A classroom robot measures distance by its wheel turns, so its tyres must grip hard, dusty floors and keep a steady rolling radius of 33 mm. With the wheel's middle plane as datum, the rim has bead seats of 50.8 mm diameter, from 9.7 to 12.1 mm outboard and from -7.5 to -12.1 inboard, between flanges 53.5 mm across that end at ±13.5. A foam ring 61 mm outside and 16 mm wide lies under the tread. The robot's deck comes within 20 mm of the datum on the inboard side. Each tyre carries up to 26 N and pushes with up to 17 N. Output is 6,000 a year.

Grip decides the material: natural rubber, compression moulded, with four segments forming the tread. The tyre is then stripped off the core that shapes its inside, which soft rubber allows although the beads are 11 mm smaller than the cavity.

The outside is 66 mm by 27 mm, level with the rim's flanges. The tread is crowned by 0.5 mm so that the tyre touches near its middle, which keeps the distance between the two wheels' tracks steady.

Blocks stand only 1 mm high, in 22 pitches of hooks and shoulder lugs with 0.8 mm sipes, since tall blocks would squirm and blur the rolling radius. Under the grooves the carcass is 1.5 mm thick, backed by the foam; the sidewalls are 2.2 mm.

The beads are 50 mm inside, stretched 1.6% onto their seats and glued against the driving force.

CAD program (CadQuery, mm):

```python
"""Tyre."""

import math
import cadquery as cq

TYRE_D, TYRE_W = 66, 27
RIM_D = 53.5
FLANGE_T = 1.4
SEAT_R = 25.4
SEAT_W = 2.4
CROWN_DROP, SHOULDER_R, TREAD_DEEP, GROOVE_END, LUG_INSET = 0.5, 2.6, 1, 30, 0.1
CARCASS_R, SIDEWALL_T, BEAD_R = 30.5, 2.2, SEAT_R - 0.4  # the beads are stretched onto their seats and glued
PITCHES, SIPE = 22, 0.8
HOOK = [(-1.8, 0.7), (3.2, 0.7), (3.2, -3.9), (4.2, -3.9), (6.2, -1.9), (6.2, 3.3), (5.6, 3.9), (-1.8, 3.9)]  # across, along
HOOK_SIPE = [(0.8, 2.3), (4.7, 2.3), (4.7, -1.2)]
LUG = [(14, 4.1), (8.6, 4.1), (7.2, 2.7), (7.2, -2.7), (8.6, -4.1), (14, -4.1)]
LUG_SIPES = [[(11.6, 2.4), (8.9, 2.4), (8.9, -2.4), (11.6, -2.4)], [(10.6, 0), (14, 0)]]
LUG_LEAD = 3  # shoulder lugs stand this far round from the hooks


def half_section(points):
    """A straight-sided section to revolve about z, as (radius, height)."""
    return cq.Workplane("XZ").polyline(points).close()


def tyre_room():
    """The inside of the tyre, from one bead to the middle, as (radius, height)."""
    wall, bead = TYRE_W / 2 - SIDEWALL_T, TYRE_W / 2 - FLANGE_T - SEAT_W
    return [(BEAD_R, bead), (SEAT_R + 1, bead), (SEAT_R + 2, wall), (CARCASS_R - 1.2, wall), (CARCASS_R, wall - 1.2)]


def tread_blocks():
    """Half a pitch of the tread, laid flat: one hook and one shoulder lug, each with its sipes."""
    def strokes(lines):
        return [(((a[0] + b[0]) / 2, (a[1] + b[1]) / 2), abs(a[0] - b[0]) + SIPE, abs(a[1] - b[1]) + SIPE)
                for line in lines for a, b in zip(line, line[1:])]
    blocks = []
    for outline, sipes in ((HOOK, [HOOK_SIPE]), (LUG, LUG_SIPES)):
        block = cq.Sketch().polygon(outline + outline[:1])
        for middle, wide, long in strokes(sipes):
            block = block.push([middle]).rect(wide, long, mode="s").reset()
        blocks.append(block)
    return blocks


def tread_pitch():
    """The four blocks of one pitch, crowned and rooted in the carcass."""
    side, crown, root = TYRE_W / 2 - LUG_INSET, TYRE_D / 2, CARCASS_R + 0.5
    section = (
        cq.Sketch()
        .arc((crown - CROWN_DROP, -side), (crown, 0.0), (crown - CROWN_DROP, side))
        .segment((GROOVE_END - 1, side))
        .segment((root, side - SIDEWALL_T))
        .segment((root, SIDEWALL_T - side))
        .segment((GROOVE_END - 1, -side))
        .close()
        .assemble()
        .vertices(">X")
        .fillet(SHOULDER_R)
        .reset()
    )
    band = (
        cq.Workplane("XZ")
        .placeSketch(section)
        .revolve(90, (0, 0, 0), (0, 1, 0))
        .rotate((0, 0, 0), (0, 0, 1), -45)
    )
    blocks, flat = [], cq.Plane(origin=(RIM_D / 2, 0, 0), xDir=(0, 0, 1), normal=(1, 0, 0))
    for outline, turn in zip(tread_blocks(), (0, -math.degrees(LUG_LEAD / crown))):
        block = (
            cq.Workplane(flat)
            .placeSketch(outline)
            .extrude(crown - RIM_D / 2 + 1)
            .intersect(band)
            .rotate((0, 0, 0), (0, 0, 1), turn)
        )
        blocks += [block.val(), block.rotate((0, 0, 0), (1, 0, 0), 180).val()]
    return blocks


def carcass_outside():
    """From the floor of the grooves over the sidewall to the bead's heel, as (radius, height)."""
    side, floor = TYRE_W / 2, TYRE_D / 2 - TREAD_DEEP
    return [(floor, side - 2 * SHOULDER_R), (floor - CROWN_DROP, side - SHOULDER_R / 1.5), (GROOVE_END, side),
            (RIM_D / 2, side), (RIM_D / 2, side - FLANGE_T + 0.1), (BEAD_R, side - FLANGE_T)]


half = carcass_outside() + tyre_room()
carcass = half_section(half + [(r, -z) for r, z in half[::-1]]).revolve(360, (0, 0, 0), (0, 1, 0))
pitch = tread_pitch()
tread = cq.Workplane("XY").newObject([
    block.rotate(cq.Vector(0, 0, 0), cq.Vector(0, 0, 1), 360 / PITCHES * n)
    for n in range(PITCHES) for block in pitch
])

result = carcass.union(tread)
```
